At each end of a robot's steel shoulder beam, an arm frame has to be bolted on from the front. The beam is 30 mm square and ends 260 mm from the robot's centre line; this part is welded to its front face. The arm frame is a 20 mm square upright tube, 255 mm out, held by two M6 bolts 28 mm above and below the beam's middle. They come 10 mm out of the tube, and nothing can be held behind them. A plastic shoulder shell, behind the part, is held by two M4 screws at the same heights, 224 mm out. With the tray at proof load the arm pulls forward with about 20 N m. One design must serve left and right, 240 a year.

With no access for nuts, the bolts need threads in the part itself. That sets the thickness: 8 mm of S235 lets the M6 bolts engage over the full 8 mm.

The bolts are 56 mm apart, so 20 N m pulls on one with 20 / 0.056 = 357 N. It sits 13 mm beyond the beam's edge. The 4.6 N m on a section of 54 × 8 mm gives about 8 MPa, so bending does not decide.

The plate is 54 × 76 mm, just enough to surround both rows of holes, with 10 mm from hole centre to edge above and below. It is the same above and below the beam's middle, so turned over it fits the other shoulder. The outline is laser-cut. The holes are narrower than the plate is thick, so they are drilled, and two of them tapped.

The model, in FreeCAD:

```python
"""Shoulder lug, as on the left: x runs out from the robot's centre line, y up from the beam's middle, z forward from the beam's front face."""

import FreeCAD as App
import Part
from FreeCAD import Vector

SIDES = (1, -1)  # above and below the beam's middle
CLEAR = {3: 3.4, 4: 4.5, 5: 5.5, 6: 6.6, 8: 9, 10: 11}
FRAME_X = 255
LUG_T, LUG_X, LUG_HALF, LUG_BOLT, SHOULDER_SCREW_X = 8, (214, 268), 38, 28, 224


def holes(spots, d):
    """Round holes through the lug, as a list of cylinders to cut."""
    return [Part.makeCylinder(d / 2, LUG_T + 2, Vector(x, y, -1)) for x, y in spots]


lug = Part.makeBox(LUG_X[1] - LUG_X[0], 2 * LUG_HALF, LUG_T, Vector(LUG_X[0], -LUG_HALF, 0))
corners = [e for e in lug.Edges if e.BoundBox.ZLength > LUG_T / 2]
lug = lug.makeFillet(8, corners)
lug = lug.cut(
    holes([(FRAME_X, s * LUG_BOLT) for s in SIDES], 6)
    + holes([(SHOULDER_SCREW_X, s * LUG_BOLT) for s in SIDES], CLEAR[4])
)

result = lug
Part.show(result)
```
